Welders teach our robot by taking hold of a handle below its force sensor and leading it. Design the handle, 300 a year.

It hangs from the sensor's flat face, 76 across, with three M4 threads 10 deep on a 30 circle and a 14 mm cable hole in the middle. A bought enabling pad lies under the fingers: a shell curved to a 62 mm cylinder, 44 long, held by two M3 × 10 countersunk screws 32 apart along the handle, with an 11.6 mm stem for its lead in the middle.

The sensor reads up to 200 N, so take that as the sideways push at the pad. The welding torch runs parallel, its body's surface 109 mm from the handle's axis. Its bracket comes closer, to 80 mm from the axis, beside the first 14 mm below the sensor. Gloves, spatter and some heat are normal, and the hand should be insulated from the arm.

Acetal insulates the hand, is light on the sensor and turns cleanly from rod.

The pad sets the outside at 62. The handle is 96 long, for a gloved hand, with the pad's middle 66 from the sensor; 78 mm remain between handle and torch body, and 46 between the root and the torch's bracket, which still lets gloved fingers through. The root flares to 68, which widens its footing, and the free end has R5.

The wall is 8 thick because the pad's M3 screws are tapped into it; bending alone would need far less. With 200 N at 66 mm, the root sees 13 N m, and the worst M4 screw pulls about 170 N through the 8 mm roof.

The 46 bore lets the three screws in from the open end, which a stock plug then closes. A 12 mm side hole takes the pad's stem.

The part in build123d (millimetres):

```python
"""Grip, drawn upside down: z runs from the sensor's face to the free end, and x toward the torch."""

import math
from build123d import *

CLEAR = {3: 3.4, 4: 4.5, 5: 5.5, 6: 6.6, 8: 9, 10: 11, 12: 13, 16: 17}  # clearance holes
LEAD_IN = 0.5
TOOL_WAY = 14
GRIP, GRIP_LENGTH, GRIP_BORE, GRIP_ROOF, GRIP_CIRCLE, GRIP_ANGLES, PAD_ANGLE, PAD_AT = 62, 96, 46, 8, 30, (0, 120, 240), -18, 66
PAD_SCREWS = (-16, 16)
DOWN = (Align.CENTER, Align.CENTER, Align.MAX)
FLIP = Rot(180, 0, 0)


def polar(radius, angle):
    return radius * math.cos(math.radians(angle)), radius * math.sin(math.radians(angle))


def circle_of(diameter, angles):
    return [polar(diameter / 2, a) for a in angles]


def radial(radius, angle, z):
    """A place on a barrel, with its z pointing outward."""
    return Rot(0, 0, angle) * Pos(radius, 0, z) * Rot(0, 90, 0)


def outline(points, plane=Plane.XY):
    """A closed sketch; a third number rounds that corner, or chamfers it if negative."""
    turn = sum(a[0] * b[1] - a[1] * b[0] for a, b in zip(points, points[1:] + points[:1]))
    with BuildSketch(plane) as sketch:
        Polygon(*[p[:2] for p in points[::1 if turn > 0 else -1]], align=None)
        for x, y, size in (p for p in points if len(p) > 2):
            corner = sketch.vertices().sort_by_distance((x, y, 0))[0]
            fillet(corner, size) if size > 0 else chamfer(corner, -size)
    return sketch.sketch


def section(points):
    """Half a round piece, as (radius, z)."""
    return outline(points, Plane.XZ)


def holes(places, diameter, depth):
    """Holes down each place's z."""
    with Locations(*places):
        Cylinder(diameter / 2, depth, align=DOWN, mode=Mode.SUBTRACT)


def on(points, z, way=1):
    """Places at height z on a face that looks up (1) or down (-1)."""
    return [Pos(x, y, z) * (Rot() if way > 0 else FLIP) for x, y in points]


def grip_profile():
    return [(TOOL_WAY / 2, 0), (GRIP / 2 + 3, 0, -LEAD_IN), (GRIP / 2 + 3, 4), (GRIP / 2, 12), (GRIP / 2, GRIP_LENGTH, 5), (GRIP_BORE / 2, GRIP_LENGTH, -LEAD_IN), (GRIP_BORE / 2, GRIP_ROOF), (TOOL_WAY / 2, GRIP_ROOF)]


def pad_screws(radius):
    return [radial(radius, PAD_ANGLE, PAD_AT + z) for z in PAD_SCREWS]


with BuildPart() as grip:
    revolve(section(grip_profile()))
    holes(on(circle_of(GRIP_CIRCLE, GRIP_ANGLES), GRIP_ROOF), CLEAR[4], GRIP_ROOF)
    holes([radial(GRIP / 2, PAD_ANGLE, PAD_AT)], 12, 10)
    holes(pad_screws(GRIP / 2), 3, 9)

result = grip.part
```
